- Fixed inner race of a hollow rotary table; it also lines the passage for wires. Datum: its foot, z = 0.
- Housing: 49 mm bore, 4.5 mm deep, round the foot; 33 mm passage below. Seventeen M3 screws come from below on a 41 mm circle, at 20° steps from 10°, with a 3 mm dowel at 90° standing 4 mm proud. Grease must not escape here.
- Rollers: 28, 5.5 x 5.3 mm with 0.35 mm edge chamfers, on a 49.6 mm circle at z 13, axes alternately at ±45°.
- Turning ring outside: 50.2 mm bore up to z 24.5. Above that, a 45 x 56 x 7 lip seal runs on this part.
- Tool face at z 36.5; stay below it.
- Static load: 369 N m tilt or 3,800 N.
- Yearly need: 1,200.

Rollers need hard flanks and the seal's lip a hard track, at least 45 HRC, while the screws need tough threads a few millimetres away from the race. 16MnCr5 gives both: the sleeve is turned, drilled and tapped soft, case-hardened only round the race and on the outside where the seal runs, then ground on both and round the foot.

The vee holds both inner flanks. A relief 0.6 mm wide at its point clears the grinding wheel and leaves flanks 4.64 mm long, just over the roller's straight 4.6. Behind the relief, 4.2 mm of wall remains to the 33 mm bore.

Above the race the outside drops to 45 mm for the seal. The bore opens to 40 mm over the top 12 mm, with a 45° cone below, so wires can spread. At 32.5 mm high, the sleeve ends 4 mm under the tool face. An O-ring groove, 2 mm wide and 1.15 deep, closes the joint at the foot. The dowel hole is 3.2 mm, since the 48.98 mm foot does the centring.

The part in FreeCAD (millimetres):

```python
"""Sleeve. The standing inner race and the lining of the bore. Origin in its foot."""

import FreeCAD as App
import Part
from FreeCAD import Vector
from math import cos, radians, sin, sqrt, tan

EDGE = 0.4  # chamfer on outside edges
LEAD = 0.5  # lead-in of bores, spigots and seats
SLIP = 0.02  # play of a pilot, taken off the shaft
SINK = 0.3  # chamfer at the mouth of a tapped or reamed hole
ROOT_R = 0.5  # inside corners of hardened pieces
POINT = 118  # drill point
TAP_DRILL = {3: 2.5, 4: 3.3}
TAP_ROOM = 2  # drilled beyond a blind thread
DOWEL = 3
DOWEL_DEPTH = 5
DOWEL_FREE = DOWEL + 0.2
GROOVE_W = 2
GROOVE_DEEP = 1.15
THROUGH_D = 33
SLEEVE_Z = 7.5
ROW_Z = 20.5  # the rollers' plane; like SLEEVE_Z and SLEEVE_TOP, over the housing's underside, 7.5 below this part's foot
ROW_D = 49.6
ROLLER_D = 5.5
VEE = ROLLER_D / sqrt(2)  # from the rollers' circle to the point of each vee
RACE_GAP = 0.6  # with the relief, it leaves each flank longer than a roller's straight part
RACE_IN_D = ROW_D - RACE_GAP
RELIEF_W, RELIEF_DEEP = 0.6, 0.2
BOLT_ANGLES = range(10, 360, 20)  # the places for screws and dowels under the ring and under the sleeve
SLEEVE_D, SLEEVE_TOP, MOUTH_D = 45, 40, 40
SLEEVE_H = SLEEVE_TOP - SLEEVE_Z
MOUTH_DEPTH = 12
SLEEVE_SHOULDER = 18
SLEEVE_GROOVE_Z = 1.3
SLEEVE_PCD, SLEEVE_TAP = 41, 5
SLEEVE_PIN_ANGLE = 90
SLEEVE_SCREW_ANGLES = [a for a in BOLT_ANGLES if a != SLEEVE_PIN_ANGLE]


def circle_points(d, angles):
    return [(d / 2 * cos(radians(a)), d / 2 * sin(radians(a))) for a in angles]


SLEEVE_SCREWS = circle_points(SLEEVE_PCD, SLEEVE_SCREW_ANGLES)
SLEEVE_PIN = circle_points(SLEEVE_PCD, [SLEEVE_PIN_ANGLE])


def from_below(points, z):
    """Places of holes that go up from height z."""
    return [App.Placement(Vector(x, y, z), App.Rotation(Vector(1, 0, 0), 180)) for x, y in points]


def hole_form(d, depth, mouth=0.0, drill=None, beyond=0.0):
    """What a hole takes away, down from z = 0: chamfered mouth, full size to depth, then the drill's own size and point."""
    outline = [(0, 0), (d / 2 + mouth, 0), *([(d / 2, -mouth)] if mouth else []), (d / 2, -depth)]
    if drill:
        end = depth + beyond
        outline += [*([(drill / 2, -depth), (drill / 2, -end)] if beyond else []), (0, -end - drill / 2 / tan(radians(POINT / 2)))]
    else:
        outline.append((0, -depth))
    wire = Part.makePolygon([Vector(x, 0, z) for x, z in outline + outline[:1]])
    return Part.Face(wire).revolve(Vector(0, 0, 0), Vector(0, 0, 1), 360)


def tapped(size, depth):
    return hole_form(size, depth, SINK, TAP_DRILL[size], TAP_ROOM)


def drilled(d, depth):
    return hole_form(d, depth, SINK, d)


r, top, bore, mouth = (RACE_IN_D - SLIP) / 2, SLEEVE_D / 2, THROUGH_D / 2, MOUTH_D / 2
row, point = ROW_Z - SLEEVE_Z, ROW_D / 2 - VEE

# from the rounded corner at the shoulder, over the top, down the bore and up the outside
outline = [
    (top, SLEEVE_SHOULDER + ROOT_R), (top, SLEEVE_H - LEAD), (top - LEAD, SLEEVE_H), (mouth + LEAD, SLEEVE_H),
    (mouth, SLEEVE_H - LEAD), (mouth, SLEEVE_H - MOUTH_DEPTH), (bore, SLEEVE_H - MOUTH_DEPTH - (mouth - bore)),
    (bore, EDGE), (bore + EDGE, 0), (r - LEAD, 0), (r, LEAD),
    # groove
    (r, SLEEVE_GROOVE_Z), (r - GROOVE_DEEP, SLEEVE_GROOVE_Z),
    (r - GROOVE_DEEP, SLEEVE_GROOVE_Z + GROOVE_W), (r, SLEEVE_GROOVE_Z + GROOVE_W),
    # vee of the race, with the relief at its point
    (r, row - (r - point)), (point + RELIEF_W / 2, row - RELIEF_W / 2), (point - RELIEF_DEEP, row - RELIEF_W / 2),
    (point - RELIEF_DEEP, row + RELIEF_W / 2), (point + RELIEF_W / 2, row + RELIEF_W / 2), (r, row + (r - point)),
    (r, SLEEVE_SHOULDER - LEAD), (r - LEAD, SLEEVE_SHOULDER), (top + ROOT_R, SLEEVE_SHOULDER),
]
points = [Vector(x, 0, z) for x, z in outline]
sag = ROOT_R * (1 - sqrt(0.5))
corner = Part.Arc(points[-1], Vector(top + sag, 0, SLEEVE_SHOULDER + sag), points[0]).toShape()
section = Part.Face(Part.Wire(Part.makePolygon(points).Edges + [corner]))
sleeve = section.revolve(Vector(0, 0, 0), Vector(0, 0, 1), 360)

screw_hole = tapped(3, SLEEVE_TAP)
pin_hole = drilled(DOWEL_FREE, DOWEL_DEPTH)
holes = [screw_hole.transformed(p.toMatrix()) for p in from_below(SLEEVE_SCREWS, 0)]
holes += [pin_hole.transformed(p.toMatrix()) for p in from_below(SLEEVE_PIN, 0)]

result = sleeve.cut(holes)
Part.show(result)
```
